Everything that a robot gets from its cabinet plugs in at the back of its cast-iron base. We need the panel for these connectors, 1,500 a year.

Coordinates: y from the base's middle, z above its foot. The opening runs from y 52 to 220 and z 22 to 204, in a face that ends at y 246 and z 225. Five M6 threads are at y 76 and 229, z 12 and 214, and at y 229, z 113. A second panel begins at y 39.5.

Fit two rectangular connectors (window 112 × 36 mm, M4 screws at 130 × 32) at y 138, z 48 and 102. Add one M25 socket, two M12 air fittings, a window of 20 × 44 mm for a later socket, shut until then by a cover (M4 screws at 16 × 60), and an M6 earth screw. The panel must be earthed through that screw. Fitters wire it outside the box, then close it. Wet floors.

Earthing settles the finish: zinc plating conducts under the earth screw, where paint would insulate. So this is mild steel, laser-cut flat, tumbled and plated.

The panel measures 198.5 × 218 mm. It overlaps the opening all round and leaves a 1 mm gap to its neighbour. Five 6.6 mm holes match the base's threads.

The heavy cables plug in low, at the given places, with 18 mm of steel between the two windows. The round socket, the air fittings and the spare window share the space above, far enough apart for a spanner on each nut.

Sheet of 3.04 mm is too thin for a good thread. Clinch nuts are therefore pressed in: twelve M4 at the back for the connectors and the spare window's cover, and one M6 at the front for the earth screw, which goes in from inside. The fitter then has no small loose nuts to hold while the panel hangs on its wires.

The part in FreeCAD (millimetres):

```python
"""Connector plate. Its x and y are the base's y and z; its outer face is z = 0, and z runs into the box."""

import FreeCAD as App
import Part
from FreeCAD import Vector


def grid(across, along):
    return [(a, b) for a in across for b in along]


def about(spots, centre):
    return [(centre[0] + a, centre[1] + b) for a, b in spots]


CLEARANCE = {3: 3.4, 4: 4.5, 5: 5.5, 6: 6.6, 8: 9, 10: 11, 12: 13.5, 16: 17.5, 20: 22}
CLINCH_NUTS = {4: (5.4, 7.9, 2), 6: (8.7, 11, 4)}  # shank, which is the sheet's hole too; body and its height
PANEL_SEAM = 40
SHEET = 3.04
PANEL, PANEL_SPOTS = (PANEL_SEAM + 0.5, 239, 4, 222, 4), [*grid((76, 229), (12, 214)), (229, 113)]
BIG_SOCKET, BIG_SOCKET_AT, BIG_SOCKET_SPOTS = (112, 36, 28), [(138, 48), (138, 102)], grid((-65, 65), (-16, 16))  # size 24B: power below, signals above
ROUND_SOCKET_HOLE, AIR_HOLE = 25.5, 12.5
USER_SOCKET_AT, AIR_INLET_AT, AIR_PLUG_AT, EARTH_AT = (82, 152), (148, 188), (106, 188), (150, 148)
SPARE_COVER, SPARE_AT, SPARE_SPOTS = (24, 48, 16), (202, 164), grid((-8, 8), (-30, 30))  # over the window for a further socket


def oblong(a0, a1, b0, b1, radius):
    """A block as thick as the sheet, with rounded corners."""
    block = Part.makeBox(a1 - a0, b1 - b0, SHEET, Vector(a0, b0, 0))
    return block.makeFillet(radius, [e for e in block.Edges if e.BoundBox.ZLength > SHEET / 2])


def window(long, wide, centre):
    a, b = centre
    return oblong(a - long / 2, a + long / 2, b - wide / 2, b + wide / 2, 2)


def pierce(holes):
    """Round holes [(diameter, spots)] through the sheet."""
    return [Part.makeCylinder(d / 2, SHEET, Vector(a, b, 0)) for d, spots in holes for a, b in spots]


long, wide, _ = BIG_SOCKET
across_spare, along_spare, _ = SPARE_COVER
windows = [window(long, wide, at) for at in BIG_SOCKET_AT] + [window(across_spare - 4, along_spare - 4, SPARE_AT)]
holes = [(CLEARANCE[6], PANEL_SPOTS), (ROUND_SOCKET_HOLE, [USER_SOCKET_AT]), (AIR_HOLE, [AIR_INLET_AT, AIR_PLUG_AT])]
nuts = [(4, [s for at in BIG_SOCKET_AT for s in about(BIG_SOCKET_SPOTS, at)] + about(SPARE_SPOTS, SPARE_AT)), (6, [EARTH_AT])]

sheet = oblong(*PANEL)
result = sheet.cut(windows + pierce([*holes, *[(CLINCH_NUTS[m][0], spots) for m, spots in nuts]]))
Part.show(result)
```
